Design the folding arm that carries one motor of a small toy quadcopter. Take heights from the lower face of the hull's fork, and lengths from the hinge axis.

- Hinge: upright boss, 4 mm across, in a fork 5.2 high. An ear covers the first 6.2 mm of the open arm, and up to 9.8 along one edge of the folded arm.
- Travel: 120° anticlockwise from above, starting 29° off the craft's cross axis. Fork walls stop the arm 3 mm either side of its centre line.
- A sprung tooth, up to height 3.4, points at the hinge from the craft's middle; its tip rests 4.0 mm from the axis and can spring back by 0.6, at 10 N/mm. Its 60° flank resists folding, its 35° flank opening. It should press the open arm on its stop and hold it folded.
- Motor: 8 x 16 mm, axis at 25.5, from −3.8 to 12.2, pushed in from below. Its shaft points up, to a propeller whose hub begins at 13.8. It gives off 1.6 W.
- A cup, 10.3 across, closes the motor from below at 3.9. A notch in it, 6.3 wide and down to 0.3, lets the arm in. Its two barbs, 5.1 apart, need ledges at 2.5.
- Two 0.6 mm leads run from the motor to the hinge and leave above the tooth.
- A guard's 2.3 mm pin enters from below at 17.2.
- Landing: 10 N upward on the motor's axis.
- 400,000 a year.

Bending rules the shape: 10 N at 25.5 mm gives 255 N mm at the hinge. The beam is 6 wide and 6.5 deep with a ridged back, cut flat where it enters the fork. There it is square and fills the width.

The leads need a channel below, which would weaken the root. It is 2.7 mm wide near the motor, where it also takes the guard's pin. Toward the eye it shrinks to a 1.3 mm groove, and the leads climb onto a shelf beside the eye.

The eye is 5.0 high, which leaves 0.2 of float. Round it runs a cam of 4.6 mm radius with two notches. The open one lies slightly past the tooth, so that its 60° flank drives the arm onto the stop. A shallower one holds it folded.

The motor's pod grips the can by 0.08 under a lip. Four slots let the pod spring and let air in. ABS suits beam, cam and grip together, and moulding makes them in one shot.

The part in FreeCAD (millimetres):

```python
"""Arm A, the mirror image of arm B, which is built first. The hinge is the z axis, and the motor lies toward +x.
The fork's lower face, from which the brief counts heights, is at z = CHEEK_Z = 17.4."""

import FreeCAD as App
import Part
from FreeCAD import Vector
from math import cos, radians, sqrt, tan

ARM, ARM_ANGLE = 25.5, 29  # hinge to rotor; the open arm's angle off the cross axis
FOLD = 120  # each arm folds until it lies along the body
DRAFT = 1
ROOT_R = 0.4
PLAY = 0.1
MOTOR_GRIP = 0.08
CHEEK_Z = 17.4
FORK_TOP = 22.6
PIVOT_D = 4
LEAF_X = -4.75
CAM_R, CAM_Z, CLICK, PRELOAD = 4.6, 20.8, 0.6, 0.2  # the cam's land lifts the tooth by CLICK, a notch by PRELOAD
TOOTH_R, TOOTH_RAMPS = 0.2, (60, 35)  # the steep flank holds the arm open with about 45 N mm, the other holds it folded
NOTCH_SLACK = 0.17  # the open notch lies so much further on, which takes up the eye's play on its boss
EYE_D, EYE_Z, EYE_TOP, HEEL_R = 6.3, CHEEK_Z + PLAY, FORK_TOP - PLAY, 5.9  # HEEL_R: so far the beam is square, under the ear
BEAM_W, BEAM_Z, BEAM_EAVE, RIDGE_W, RIDGE_Z, RIDGE_FROM = 6, 17.8, 19.4, 1.4, 24.3, 10
CHANNEL_W, CHANNEL_TOP, CHANNEL_FROM, KEEPER_AT = 2.7, 21.4, 11.5, 14.5
GROOVE_W, GROOVE_TOP, GROOVE_TURN, LEAD_EXIT = 1.3, 20, 8, 5.8  # the channel's narrow end, which guides the leads; the keepers grip them
POD_D, POD_SEAM_Z, POD_TOP, POD_LIP_D = 10.3, 21.3, 30.6, 6
SLOT_W = 1.8
SLOT_Z = 25.3
SNAP_Z = 19.9
SNAP = 0.45
MOTOR_D = 8
MOTOR_L = 16
MOTOR_Z = 13.6

ORIGIN, Z_AXIS = Vector(0, 0, 0), Vector(0, 0, 1)


def polygon(points):
    return Part.Face(Part.makePolygon(points + points[:1]))


def prism(sketch, z0, z1, draft=DRAFT):
    """The sketch at z0; drawn up or down to z1, and narrowing on the way."""
    if not draft:
        return sketch.translated(Vector(0, 0, z0)).extrude(Vector(0, 0, z1 - z0))
    inset = sketch.makeOffset2D(-abs(z1 - z0) * tan(radians(draft)), 2)
    root = sketch.OuterWire.translated(Vector(0, 0, z0))
    end = inset.Wires[0].translated(Vector(0, 0, z1))
    return Part.makeLoft([root, end], True, True)


def box(x0, x1, y0, y1, z0, z1):
    return Part.makeBox(abs(x1 - x0), abs(y1 - y0), abs(z1 - z0), Vector(min(x0, x1), min(y0, y1), min(z0, z1)))


def rib(x0, x1, y0, y1, z0, z1):
    """A block with draft, rooted at z0."""
    lean = abs(z1 - z0) * tan(radians(DRAFT / 2 + 0.1))
    x0, x1 = sorted((x0, x1))
    y0, y1 = sorted((y0, y1))
    wires = []
    for z, less in ((z0, 0), (z1, lean)):
        a, b, c, d = x0 + less, x1 - less, y0 + less, y1 - less
        wires.append(Part.makePolygon([Vector(a, c, z), Vector(b, c, z), Vector(b, d, z), Vector(a, d, z), Vector(a, c, z)]))
    return Part.makeLoft(wires, True, True)


def post(d, z0, z1, draft=DRAFT):
    """A round boss or hole on the z axis, d across at z1 and wider toward its root at z0."""
    height, at, way = abs(z1 - z0), Vector(0, 0, z0), Vector(0, 0, z1 - z0)
    if not draft:
        return Part.makeCylinder(d / 2, height, at, way)
    return Part.makeCone(d / 2 + height * tan(radians(draft)), d / 2, height, at, way)


def pin(d, z0, z1):
    return post(d, z0, z1, 0)


def turned(points):
    """A polygon of (radius, z), revolved about the z axis."""
    return polygon([Vector(r, 0, z) for r, z in points]).revolve(ORIGIN, Z_AXIS, 360)


def tooth(back, ramps=TOOTH_RAMPS, deep=CLICK):
    """The detent's tooth, or a notch for it, on the -x side of the hinge and pointing at it; its flanks run back to x = back."""
    steep, easy = [tan(radians(ramp)) for ramp in ramps]
    mean = radians(sum(ramps) / 2)
    blunt = TOOTH_R * (1 / cos(mean) - 1)  # from the sharp apex to the rounded one
    apex = deep - CAM_R + blunt
    tip = Vector(apex, 0, 0)
    upper = Vector(back, (apex - back) / easy, 0)
    lower = Vector(back, (back - apex) / steep, 0)
    u = (upper - tip).normalize()
    v = (lower - tip).normalize()
    run = TOOTH_R * tan(mean)
    start, end = tip + v * run, tip + u * run
    middle = tip + (u + v).normalize() * blunt
    return Part.Face(Part.Wire([
        Part.Arc(start, middle, end).toShape(),
        Part.LineSegment(end, upper).toShape(),
        Part.LineSegment(upper, lower).toShape(),
        Part.LineSegment(lower, start).toShape(),
    ]))


GROOVE_PLACE = App.Placement(Vector(CHANNEL_FROM + 0.5, 0, 0), App.Rotation(Z_AXIS, GROOVE_TURN))
GROOVE_L = CHANNEL_FROM + 0.5 - EYE_D / 2


def lead_channel():
    """The leads' channel under the beam. Toward the eye it is a narrow groove off the middle, which leaves the root nearly solid"""
    low = CHANNEL_W / 2
    high = low - (CHANNEL_TOP - EYE_Z) / tan(radians(85))
    section = [(-low, EYE_Z), (low, EYE_Z), (high, CHANNEL_TOP), (-high, CHANNEL_TOP)]
    channel = polygon([Vector(CHANNEL_FROM, y, z) for y, z in section]).extrude(Vector(ARM - CHANNEL_FROM, 0, 0))
    channel = channel.makeFillet(ROOT_R, [e for e in channel.Edges if e.CenterOfMass.z > CHANNEL_TOP - 0.01 and e.Length > CHANNEL_W])
    for groove in (
        rib(-GROOVE_L, 0, -GROOVE_W / 2, GROOVE_W / 2, EYE_Z, GROOVE_TOP),
        rib(-GROOVE_L, LEAD_EXIT - EYE_D / 2 - GROOVE_L, -GROOVE_W / 2, GROOVE_W / 2, EYE_Z, CAM_Z + 0.5),
    ):
        channel = channel.fuse(groove.transformed(GROOVE_PLACE.toMatrix())).removeSplitter()
    # Two keepers pinch the leads, inboard of the guard's pin
    for s in (1, -1):
        channel = channel.cut(rib(KEEPER_AT - 0.5, KEEPER_AT + 0.5, s * (GROOVE_W / 2 - PLAY), s * CHANNEL_W, CHANNEL_TOP + PLAY, BEAM_Z + 0.5))
    return channel


def lead_exit():
    """The leads rise out of the groove onto a shelf beside the eye, level with the top of the cam"""
    notch = rib(-CHANNEL_FROM - 1, LEAD_EXIT - EYE_D / 2 - GROOVE_L + PLAY, -BEAM_W / 2, GROOVE_W / 2 + PLAY, RIDGE_Z, CAM_Z)
    return notch.transformed(GROOVE_PLACE.toMatrix()).cut(post(EYE_D - 0.1, EYE_Z, EYE_TOP, 0.6))


def snap_grooves(reach=BEAM_W):
    """Their floors are the ledges for the cup's barbs"""
    return [box(ARM - POD_D / 2, ARM - 2, side * (BEAM_W / 2 - SNAP - PLAY), side * reach, SNAP_Z, POD_SEAM_Z) for side in (1, -1)]


def eye_bore():
    radius = PIVOT_D / 2 + PLAY
    return turned([(0, EYE_Z), (radius + 0.2, EYE_Z), (radius + 0.02, EYE_Z + 0.3), (radius - 0.03, EYE_TOP), (0, EYE_TOP)])


def motor_bore():
    """A lead-in, a band that centres the 816 motor's can, and a seat that grips it under the lip."""
    r, seat, top = MOTOR_D / 2, (MOTOR_D - MOTOR_GRIP) / 2, MOTOR_Z + MOTOR_L
    return turned([(0, EYE_Z), (r + 0.2, EYE_Z), (r + 0.15, POD_SEAM_Z), (r + 0.02, POD_SEAM_Z + 0.4), (seat, top - 3.9), (seat, top - 1), (seat - 0.005, top), (0, top)])


def heel_sketch():
    x, y = sqrt(HEEL_R ** 2 - (BEAM_W / 2) ** 2), BEAM_W / 2
    a, b, c, d = Vector(0, -y, 0), Vector(x, -y, 0), Vector(x, y, 0), Vector(0, y, 0)
    return Part.Face(Part.Wire([
        Part.LineSegment(a, b).toShape(),
        Part.Arc(b, Vector(HEEL_R, 0, 0), c).toShape(),
        Part.LineSegment(c, d).toShape(),
        Part.LineSegment(d, a).toShape(),
    ]))


def cam_sketch():
    open_notch = 180 - ARM_ANGLE
    rim = Part.makeCircle(CAM_R, ORIGIN, Z_AXIS, open_notch - 24, open_notch - 24 + FOLD + 41)
    start, end = rim.Vertexes[0].Point, rim.Vertexes[-1].Point
    cam = Part.Face(Part.Wire([rim, Part.LineSegment(end, ORIGIN).toShape(), Part.LineSegment(ORIGIN, start).toShape()]))
    further = Vector(0, PRELOAD / tan(radians(TOOTH_RAMPS[0])) + NOTCH_SLACK, 0)
    cam = cam.cut(tooth(LEAF_X).translated(further).rotated(ORIGIN, Z_AXIS, -ARM_ANGLE))
    cam = cam.cut(tooth(LEAF_X, TOOTH_RAMPS[1:] * 2, CLICK - PRELOAD).rotated(ORIGIN, Z_AXIS, FOLD - ARM_ANGLE))
    return cam.Faces[0]


def make_arm_b():
    """The arm that folds clockwise: eye on the origin, motor pod at x = ARM."""
    section = [(BEAM_W / 2, BEAM_Z), (BEAM_W / 2, BEAM_EAVE), (RIDGE_W / 2, RIDGE_Z), (-RIDGE_W / 2, RIDGE_Z), (-BEAM_W / 2, BEAM_EAVE), (-BEAM_W / 2, BEAM_Z)]
    arm = polygon([Vector(0, y, z) for y, z in section]).extrude(Vector(ARM - 1, 0, 0))
    arm = arm.makeFillet(0.5, [e for e in arm.Edges if e.CenterOfMass.z > RIDGE_Z - 0.01 and e.Length > ARM - 2])
    above = [(-1, EYE_TOP), (RIDGE_FROM - 0.5, EYE_TOP), (RIDGE_FROM + 0.7, RIDGE_Z + 0.2), (-1, RIDGE_Z + 0.2)]
    arm = arm.cut(polygon([Vector(x, -BEAM_W, z) for x, z in above]).extrude(Vector(0, 2 * BEAM_W, 0)))
    # Under the ear the beam is square and fills the fork
    heel = heel_sketch()
    arm = arm.fuse(prism(heel, BEAM_Z, EYE_TOP, 0.6)).removeSplitter()
    arm = arm.fuse(prism(heel, BEAM_Z, EYE_Z, 0)).removeSplitter()
    # The eye and its cam. The notch for open lies a little past the tooth, whose steep flank so presses the arm on its stop;
    # the shallow notch takes it when the arm is folded
    arm = arm.fuse(post(EYE_D - 0.1, EYE_Z, EYE_TOP, 0.6)).removeSplitter()
    arm = arm.fuse(prism(cam_sketch(), EYE_Z, CAM_Z, 0.55)).removeSplitter()
    arm = arm.cut(eye_bore())
    # The pod; its foot fills the notch in the cup
    at = Vector(ARM, 0, 0)
    foot = pin(POD_D, BEAM_Z, POD_SEAM_Z).translated(at)
    foot = foot.common(box(0, ARM, -BEAM_W / 2, BEAM_W / 2, BEAM_Z, POD_SEAM_Z))
    arm = arm.fuse(foot).removeSplitter()
    pod = turned([(0, POD_SEAM_Z), (POD_D / 2, POD_SEAM_Z), (POD_D / 2 - 0.1, POD_TOP - 0.4), (POD_D / 2 - 0.5, POD_TOP), (0, POD_TOP)])
    arm = arm.fuse(pod.translated(at)).removeSplitter()
    for hole in (motor_bore(), pin(POD_LIP_D, POD_SEAM_Z, POD_TOP)):
        arm = arm.cut(hole.translated(at))
    for i in range(4):
        arm = arm.cut(pod_slot().rotated(ORIGIN, Z_AXIS, 90 * i).translated(at))
    for hollow in [lead_channel(), lead_exit(), *snap_grooves()]:
        arm = arm.cut(hollow)
    return arm.removeSplitter()


def pod_slot():
    return rib(1, POD_D, -SLOT_W / 2, SLOT_W / 2, POD_TOP + 1, SLOT_Z)


result = make_arm_b().mirror(ORIGIN, Vector(0, 1, 0))
Part.show(result)
```
